The upper arm of a gesturing robot needs a coloured sleeve that stands slightly proud of its neighbours, like the sleeve of a shirt.

Measure down the arm from the shoulder cover's end face. That cover is 78 mm across and has a spigot 76 mm in diameter and 8 mm long pointing down. The forearm's end face lies 152 mm below the datum. The forearm is 68 mm across there, and its 64 mm spigot points 8 mm up. A 12.7 mm tube runs through the middle.

A stud at the hand draws the whole stack of covers together, so the sleeve passes that push and keeps both neighbours in line. Keep it light, as a small drive lifts the arm. Disinfectant wipes, indoor use, 120 a year.

The neighbours fix the length, 152 mm, and both joints; wall and outline are mine. I print it in PA12 powder, filled and painted blue. No tool is needed, and the wall can follow the taper, where turning from solid would cut nearly everything away.

Outside it runs from 82 mm at the top to 78 near the foot, proud of both neighbours, then rounds in to the forearm. The wall is about 2.5 mm, enough for a short tube under a light push.

The upper bore is 76.5 mm and the lower one 64.5, so each spigot has 0.25 mm of play all round and slides in after painting. The lower bore is 8 mm long, as long as its spigot. Above it the inside opens out in a cone, which carries the push from the outer wall to the forearm's face without a flat, flexible floor.

The part in build123d (millimetres):

```python
"""Arm sleeve. Its axis is z, which points up the arm; the shoulder cover's end face lies at z = -7."""

from build123d import *

PRINT_WALL = 2.5
ELBOW_R = 39
SLEEVE_TOP, SLEEVE_END, SLEEVE_R, SLEEVE_END_R, SLEEVE_ROUND = 7, 159, 41, 39, 7
FOREARM_R = 34
SPIGOT = 8
SPIGOT_PLAY = 0.25

seat, neck = ELBOW_R - 1 + SPIGOT_PLAY, FOREARM_R - 2 + SPIGOT_PLAY
with BuildPart() as sleeve:
    with BuildSketch(Plane.XZ) as section:
        Polygon((seat, -SLEEVE_TOP), (SLEEVE_R, -SLEEVE_TOP), (SLEEVE_END_R, -SLEEVE_END + SLEEVE_ROUND), (FOREARM_R + 1, -SLEEVE_END), (neck, -SLEEVE_END), (neck, -SLEEVE_END + SPIGOT),
                (SLEEVE_END_R - PRINT_WALL, -SLEEVE_END + 2 * SPIGOT), (seat, -SLEEVE_TOP - 2 * SPIGOT), align=None)
        fillet(section.vertices().sort_by_distance((SLEEVE_END_R, -SLEEVE_END + SLEEVE_ROUND))[0], 2 * SLEEVE_ROUND)
        fillet(section.vertices().sort_by_distance((SLEEVE_R, -SLEEVE_TOP))[0], 1.5)
    revolve(axis=Axis.Z)

result = sleeve.part
```
